Behind the robot's elbow there is an open housing with a motor's tail, its plugs and a loop of moving cable. I need a removable cover for it, 600 a year.

Datum: the elbow's swing axis, x rearward, z up. The housing's rear face is at x 54, running from z −63 to about z 85 and 57 mm to each side. Across its middle, for z within ±25, a land stands 5 mm further back. M3 threads lie at z 62, 40 mm to each side, and at z −40, 50 mm to each side.

The cover swings with the elbow between two cheeks 128 mm apart. From each cheek an 8 mm pin, centred 66 mm from the axis, stands 5 mm into this gap. The nearest point of the arm below passes 104 mm from the axis. Give the cables all the depth you can. Indoors, and a 1 mm probe must not get in.

Swing clearance decides the shape. The back is a surface turned about the elbow axis at 101 mm radius, so it stays at least 3 mm from the arm below at every angle. A flat-backed box would have to be shallower to keep its corners inside 104 mm.

With a 2 mm wall there is 45 mm of depth behind the housing face at the middle for plugs and cable. Towards the cheeks the radius falls off, following the housing's own rounded back. The sides, 57 mm out like the housing's, pass the pins in the cheeks with 2 mm to spare.

It is moulded in ABS: light, unloaded, and too curved to fold from sheet. The rim steps over the raised land with 0.3 to 0.7 mm of room, which keeps the seam under 1 mm. The four M3 screws sit in deep wells with 2 mm of plastic under their heads, so short screws reach the housing.

The model, in CadQuery:

```python
"""Elbow cover, as it lies on the housing's rear face: z points rearward from that face, x up from the swing axis, and y across."""

import math
import cadquery as cq

DRAFT = 1.2  # degrees, on castings and mouldings
CLEAR = {3: 3.4, 4: 4.5, 5: 5.5, 6: 6.6, 8: 9, 12: 13.5}


def pairs(*spots):
    """Each spot, and its mirror image across the face's x axis."""
    return [(u, way * v) for u, v in spots for way in ((1, -1) if v else (1,))]


THIN_WALL = 2
ELBOW_REAR = 54
ELBOW_TOP = 88
ELBOW_LOW = -63
ELBOW_HALF = 57
ELBOW_BEVEL = (20, 27)
LAND_X, LAND_HALF = 59, 25  # the land across the housing's rear face: its distance from the swing axis, and half its height
CROWN = [(101, 30, 40), (76, 60, 6)]  # the back of the elbow, turned about the swing axis: radius, half width, blend
ELBOW_COVER_SPOTS = pairs((62, 40), (-40, 50))


def rounded(*corners):
    """The rounds (x, y, radius) that blend the corners (x, y, radius) of an anticlockwise polygon; a hollow one has a negative radius."""
    rounds = []
    for before, (x, y, r), after in zip(corners[-1:] + corners[:-1], corners, corners[1:] + corners[:1]):
        a, b = (cq.Vector(p[0] - x, p[1] - y).normalized() for p in (before, after))
        turn = b.cross(a).z
        centre = cq.Vector(x, y) + (a + b) * (r / abs(turn))
        rounds.append((centre.x, centre.y, math.copysign(r, turn)))
    return rounds


def contour(rounds, inset=0):
    """For each round: where the outline meets it, its middle, and where it leaves it."""
    rounds = [(x, y, r - inset) for x, y, r in rounds]
    normals = [math.atan2(b[1] - a[1], b[0] - a[0]) - math.acos((a[2] - b[2]) / math.dist(a[:2], b[:2])) for a, b in zip(rounds, rounds[1:] + rounds[:1])]
    arcs = []
    for (x, y, r), first, last in zip(rounds, normals[-1:] + normals[:-1], normals):
        turn = (last - first) % math.tau - (math.tau if r < 0 else 0)
        arcs.append([(x + r * math.cos(first + turn * f), y + r * math.sin(first + turn * f)) for f in (0, 0.5, 1)])
    return arcs


def outline(rounds, inset=0):
    """A wire of rounds joined by their tangents."""
    arcs = contour(rounds, inset)
    sketch = cq.Workplane("XY").moveTo(*arcs[-1][2])
    for start, middle, finish in arcs:
        sketch = sketch.lineTo(*start).threePointArc(middle, finish)
    return sketch.close()


def wells(spots, screw, floor, high, wall=0):
    """The wells in which a cover's screws sit or, with a wall, the bosses round them."""
    r = screw + 0.5 + wall
    low = floor - wall - 5 * bool(wall)
    well = cq.Solid.makeCone(r, r + (high - low) * math.tan(math.radians(0.7)), high - low, cq.Vector(0, 0, low))
    return cq.Workplane("XY").pushPoints(spots).eachpoint(lambda spot: well.moved(spot), True)


def screw_holes(spots, screw, high):
    return cq.Workplane("XY").pushPoints(spots).circle(CLEAR[screw] / 2).extrude(high)


def elbow_section():
    """The elbow seen from behind, as (height, across): bevelled above, with draft from the parting."""
    (dy, dz), lean = ELBOW_BEVEL, 1
    return rounded((ELBOW_LOW + lean, -ELBOW_HALF, 14), (ELBOW_TOP - dz, -ELBOW_HALF, 12), (ELBOW_TOP - lean, dy - ELBOW_HALF, 12), (ELBOW_TOP, 0, 60),
                   (ELBOW_TOP - lean, ELBOW_HALF - dy, 12), (ELBOW_TOP - dz, ELBOW_HALF, 12), (ELBOW_LOW + lean, ELBOW_HALF, 14), (ELBOW_LOW - 0.3, 0, 60))


def elbow_crown(inset=0):
    """All that lies within the elbow's rounded back, rearward of the swing axis."""
    (r1, y1, b1), (r2, y2, b2) = CROWN
    rounds = rounded((-20, -y2 - 9, 6), (r2 - 7.5, -y2 - 9, b2), (r1, -y1, b1), (r1, y1, b1), (r2 - 7.5, y2 + 9, b2), (-20, y2 + 9, 6))
    arcs = contour(rounds, inset)[1:5]
    half = cq.Workplane("XY", origin=(0, 0, -ELBOW_REAR)).moveTo(0, arcs[0][0][1])
    for start, middle, finish in arcs:
        half = half.lineTo(*start).threePointArc(middle, finish)
    return half.lineTo(0, arcs[-1][2][1]).close().revolve(180, (0, 0, 0), (0, -1, 0))


def elbow_cover_seat(wide=200):
    """What lies under the elbow cover's rim, which steps over the land on the housing's rear face."""
    step = [(LAND_HALF + 0.7, 0), (LAND_HALF + 0.3, LAND_X - ELBOW_REAR + 0.3)]
    return (
        cq.Workplane("XZ")
        .polyline([(-wide, 0), (-wide, -wide), (wide, -wide), (wide, 0), *step, *((-u, z) for u, z in step[::-1])])
        .close()
        .extrude(wide, both=True)
    )


def elbow_cover_form(wall=0):
    return (
        outline(elbow_section(), wall)
        .extrude(CROWN[0][0] - ELBOW_REAR + 2, taper=DRAFT)
        .intersect(elbow_crown(wall))
        .cut(wells(ELBOW_COVER_SPOTS, 3, THIN_WALL, 60, wall * 0.8))
        .cut(elbow_cover_seat())
    )


form = elbow_cover_form
wall = THIN_WALL
spots = ELBOW_COVER_SPOTS
screw = 3

result = form().cut(form(wall)).cut(screw_holes(spots, screw, wall))
```
